Customers plug their equipment into our robot base from above, under a flush hatch. Design the pocket that holds the sockets.

Datum: middle of the deck's opening, at the deck's underside; x lengthwise, y outward, z up.

- Deck opening 127 (x) by 54. A 4 mm hatch fills it, with M4 screws at x ±55. The deck has M4 screws at x ±72. All are at y 0.
- Three sockets in 16.3 mm holes. Mated plugs are 19 across and stand 35 above their mounting face. Fingers need some air above and between them.
- A frame wall faces you at y -56, with M4 threads at x ±28, z -81. Its top flange reaches y -30.
- Payload nuts under the deck leave x ±79. The shell is at y 52.

Someone may set a 245 N equipment foot on the hatch. Dry indoor air. 800 a year.

The pocket needs a floor for sockets and two rims to carry the hatch, and its sides can stay open. That is a hat section: one 2 mm S235 blank, laser-cut, folded and zinc plated.

The floor lies 49 under the deck, which leaves 14 above a mated plug. Three holes at 28 pitch leave 9 between plugs. The legs stand 88 apart, and the piece is 52 wide, clear of the wall's flange.

Both flanges run out to x ±79, as far as the payload nuts leave room. Each passes under the hatch's end and on under the deck, so one strip supports the hatch and hangs from the deck. Pressed M4 nuts take both screws, since 2 mm is thin for threads. The deck screws' nuts sit 7 from the flanges' ends. M4 nuts need about that, lest the edge bulge, and flanges that ended at x ±78 would leave only 6. A foot at one end of the hatch puts up to 245 N on one flange: at 24 mm from the deck screw, about 190 MPa across that screw's hole, before the wall helps. DC01 can be counted on for only about 140 before it stays bent, some 50 MPa short. The blank is therefore S235, which bears 235, and that is still close enough to be tested.

Pulling plugs would rock the pocket, so a 70 mm tongue runs from the floor to the wall and turns down to its two screws. Its roots have a 6 mm radius.

The part in build123d (millimetres):

```python
"""Socket well, in the robot's coordinates: the brief's datum lies at (-115, 140, 311), with its axes the same way."""

from build123d import *

SIDES = (1, -1)  # toward +x and -x
CLEAR = {3: 3.4, 4: 4.5, 5: 5.5, 6: 6.6}  # clearance holes, ISO 273 medium
CLINCH = {3: (4.2, 6.3, 1.5), 4: (5.4, 7.9, 2), 5: (6.4, 8.7, 2), 6: (8.7, 11, 4)}  # self-clinching nuts: hole, body, height
DECK_Z = 315
DECK_T = 4
FRAME_TOP = DECK_Z - DECK_T
SHEET = 2  # thickness of this part, in S235: DC01 would stay bent under a foot on the hatch
WALL_T, WALL_Y = 3, 81  # thickness and inner face
BOX_Y = (WALL_Y + WALL_T, 132)
SMALL_FITTING = 16
PANEL_PLAY = 0.3
WELL_AT, WELL, WELL_Z = (-115, 140), (88, 52), 262  # its middle, the room between its legs, and its floor's top
WELL_ENDS, WELL_TONGUE, WELL_ROOT_R, WELL_FOOT_Z = 79, 70, 6, 222  # both flanges lie under the deck, and a tongue turns down on to the left wall
SOCKET_PITCH = 28
LOOP_AT, OUTLET_AT, NETWORK_AT = WELL_SOCKETS = [(WELL_AT[0] + k * SOCKET_PITCH, WELL_AT[1]) for k in (-1, 0, 1)]
WELL_SCREWS = [(WELL_AT[0] + s * SOCKET_PITCH, WELL_FOOT_Z + 8) for s in SIDES]  # M4, as (x, z)
HATCH_SCREWS, HANGER_SCREWS = ([(WELL_AT[0] + s * x, WELL_AT[1]) for s in SIDES] for x in (55, 72))  # M4, through hatch and deck into the flanges


def at(point, way):
    """A place whose z points along way."""
    return Plane(origin=point, z_dir=way).location


def polygon(points):
    area = sum(a[0] * b[1] - b[0] * a[1] for a, b in zip(points, points[1:] + points[:1]))
    with BuildSketch() as shape:
        Polygon(*(points if area > 0 else points[::-1]), align=None)
    return shape.sketch


def beside(points, by):
    """A run of points moved to its left."""
    lefts = [(Vector(b) - Vector(a)).normalized().rotate(Axis.Z, 90) for a, b in zip(points, points[1:])]
    shifts = [(a + b) / (1 + a.dot(b)) for a, b in zip([lefts[0], *lefts], [*lefts, lefts[-1]])]
    return [(p[0] + by * s.X, p[1] + by * s.Y) for p, s in zip(points, shifts)]


def bent(middle, t):
    """The section of a sheet bent along a middle line, with an inner radius of one thickness."""
    left, right = beside(middle, t / 2), beside(middle, -t / 2)
    with BuildSketch() as section:
        add(polygon(left + right[::-1]))
        for k in range(1, len(middle) - 1):
            a, b, c = map(Vector, middle[k - 1:k + 2])
            inner, outer = (left[k], right[k]) if (b - a).cross(c - b).Z > 0 else (right[k], left[k])
            fillet(section.vertices().sort_by_distance((*inner, 0))[0], t)
            fillet(section.vertices().sort_by_distance((*outer, 0))[0], 2 * t)
    return section.sketch


(x, y), leg, floor, top, foot = WELL_AT, (WELL[0] + SHEET) / 2, WELL_Z - SHEET / 2, FRAME_TOP - SHEET / 2, BOX_Y[0] + SHEET / 2
with BuildPart() as well:
    with BuildSketch(Plane.XZ.offset(-y)):
        add(bent([(x - WELL_ENDS, top), (x - leg, top), (x - leg, floor), (x + leg, floor), (x + leg, top), (x + WELL_ENDS, top)], SHEET))
    extrude(amount=WELL[1] / 2, both=True)
    with BuildSketch(Plane.YZ.offset(x)):
        add(bent([(y, floor), (foot, floor), (foot, WELL_FOOT_Z)], SHEET))
    extrude(amount=WELL_TONGUE / 2, both=True)
    roots = well.edges().filter_by(Axis.Z).filter_by_position(Axis.Y, y - WELL[1] / 2 - 1, y)
    fillet(roots.filter_by_position(Axis.X, x - WELL_TONGUE / 2 - 1, x + WELL_TONGUE / 2 + 1), WELL_ROOT_R)
    for places, z, d in ((WELL_SOCKETS, WELL_Z, SMALL_FITTING + PANEL_PLAY), (HATCH_SCREWS + HANGER_SCREWS, FRAME_TOP, CLINCH[4][0])):
        with Locations(*[(*place, z) for place in places]):
            Hole(d / 2)
    with Locations(*[at((u, foot, z), (0, 1, 0)) for u, z in WELL_SCREWS]):
        Hole(CLEAR[4] / 2)

result = well.part
```
